The tube of a 2 ml sample vial, opened one-handed while its rack stops it turning. Heights are from the standing face.

- Standard outside: 12.4 mm across; 48 to 49 high with its cap.
- Rack well: 12.8 across at the floor, 13.1 at 15.5 up. On its floor stand six keys at 60°, each 34° wide, radius 2.2 to 4.4, 3 high, roofed at 35°. Take 0.3 N m both ways, within 15° free turn, and lift out freely.
- Cap: mouth at 35.75, 13 high, inside thread 11.9 x 1.5, 0.4 deep, from 36.75 to 42.1. Its plug, 9.1 across, ends at 42.3. A soft ring, 8.8 inside and 1 thick, seats against a face at 43.8 and needs 20% squeeze, never over 25%.
- Hold 2.0 ml, with room to freeze; show volume to 1.8 ml.
- -90 to 121 °C, sterile, single use.
- 1,000,000 a year.

The outside must stay round for standard holes, so the lock goes into a hollow foot. Six teeth, 18° wide, hang between the rack's keys with about 4.5° free each way. Their tips stop 0.2 mm short of the standing face and are roofed at 35° to slide off the keys.

Medical polypropylene suits the sample and a million mouldings a year. Bore and outside share a 0.5° taper, which keeps the wall at 1.5 mm. The round-bottomed bore, 9.5 at the mouth, holds 2.45 ml; frozen, 2.0 ml becomes about 2.18.

The rim stands at 43, so the ring is pressed to 0.8 mm. A shoulder at 35.7 stops the cap 0.05 further on, at 25%. The rim is about 0.7 wide with rounded edges, and the mould's core forms all of it, so no seam crosses the seal.

Two jaws form the thread and the scale: ticks 0.1 deep from 0.2 to 1.8 ml, longer at each half millilitre.

CAD program (CadQuery, mm):

```python
"""Cryovial."""

from math import pi, radians, sqrt, tan
import cadquery as cq

DRAFT = 0.5
KEYS = 6
TOOTH_ANGLE, TOOTH_R, TOOTH_Z, ROOF_SLOPE = 18, 3, 0.2, 35
VIAL_D, VIAL_H, SHOULDER_Z = 12.4, 43, 35.7
THREAD_D, THREAD_PITCH, THREAD_DEPTH, TURNS = 11.9, 1.5, 0.4, 3
LIP_D, LIP_R = 10.9, 0.15  # the sealing rim, rounded on both edges
BORE_D, BOWL_Z, BOWL_WALL = 9.5, 9, 1.5  # bore, and centre of its round bottom: 2.45 ml, room for 2 ml to freeze
STAR_D, STAR_DEPTH = 10, 5  # hollow of the foot
TICK_UL, TICKS, TICK_W, TICK_DEPTH, TICK_LENGTHS = 100, range(2, 19), 0.3, 0.1, (2.5, 4)
CAP_RIM_H = 1
STOP_GAP = 0.05  # a harder turn lands the cap's mouth on the vial's shoulder, at 25% squeeze
CAP_Z = SHOULDER_Z + STOP_GAP
THREAD_TOP = CAP_Z + CAP_RIM_H + TURNS * THREAD_PITCH
LIP_Z = THREAD_TOP + THREAD_DEPTH


def slope(height, angle=DRAFT):
    return height * tan(radians(angle))


def make_wedge(radii, angle, height):
    """A key or tooth along +x: radial flanks, and a roof that turns its mate aside."""
    half = [(r, slope(r, angle / 2)) for r in radii]
    eave = height / slope(1, ROOF_SLOPE)
    roof = cq.Workplane("YZ").polyline([(-eave, 0), (eave, 0), (0, height)]).close().extrude(radii[1])
    return (
        cq.Workplane("XY")
        .polyline([(x, -y) for x, y in half] + half[::-1])
        .close()
        .extrude(height, taper=DRAFT)
        .intersect(roof)
    )


bowl_r, foot_r = BORE_D / 2 - slope(VIAL_H - BOWL_Z), VIAL_D / 2 - slope(SHOULDER_Z)
tooth = (
    make_wedge((TOOTH_R, (STAR_D / 2 + foot_r) / 2), TOOTH_ANGLE, STAR_DEPTH - TOOTH_Z)
    .rotate((0, 0, 0), (1, 0, 0), 180)
    .translate((0, 0, STAR_DEPTH))
)
vial = (
    cq.Workplane("XZ")
    .polyline([
        (0, 0), (foot_r, 0), (VIAL_D / 2, SHOULDER_Z), (THREAD_D / 2, SHOULDER_Z), (THREAD_D / 2, THREAD_TOP),
        (LIP_D / 2, LIP_Z), (LIP_D / 2 - slope(VIAL_H - LIP_Z), VIAL_H), (0, VIAL_H),
    ])
    .close()
    .revolve(360, (0, 0, 0), (0, 1, 0))
)

# Star foot: a hollow round the bowl, with teeth
hollow = (
    cq.Workplane("XZ")
    .polyline([(0, 0), (STAR_D / 2, 0), (STAR_D / 2 - slope(STAR_DEPTH), STAR_DEPTH), (0, STAR_DEPTH)])
    .close()
    .revolve(360, (0, 0, 0), (0, 1, 0))
    .cut(cq.Workplane("XY", origin=(0, 0, BOWL_Z)).sphere(bowl_r + BOWL_WALL))
)
vial = vial.cut(hollow)
for i in range(KEYS):
    vial = vial.union(tooth.rotate((0, 0, 0), (0, 0, 1), (i + 0.5) * 360 / KEYS))

# Round-bottomed bore
bore = (
    cq.Workplane("XZ")
    .moveTo(0, BOWL_Z - bowl_r)
    .lineTo(0, VIAL_H)
    .lineTo(BORE_D / 2, VIAL_H)
    .lineTo(bowl_r, BOWL_Z)
    .threePointArc((bowl_r * sqrt(0.5), BOWL_Z - bowl_r * sqrt(0.5)), (0, BOWL_Z - bowl_r))
    .close()
    .revolve(360, (0, 0, 0), (0, 1, 0))
)
vial = vial.cut(bore).edges(">Z").fillet(LIP_R)

# Scale, its heights worked out from the bowl and the tapered bore; long ticks at each 0.5 ml
for n in TICKS:
    level_r = (bowl_r**3 + 3 * slope(n * TICK_UL - 2 / 3 * pi * bowl_r**3) / pi) ** (1 / 3)
    z = BOWL_Z + (level_r - bowl_r) / slope(1)
    plane = cq.Workplane("XY", origin=(0, 0, z))
    tick = plane.box(VIAL_D, TICK_LENGTHS[n % 5 == 0], TICK_W, centered=(False, True, True)).cut(
        plane.circle(foot_r + slope(z) - TICK_DEPTH).extrude(TICK_W, both=True)
    )
    vial = vial.cut(tick)

result = vial
```
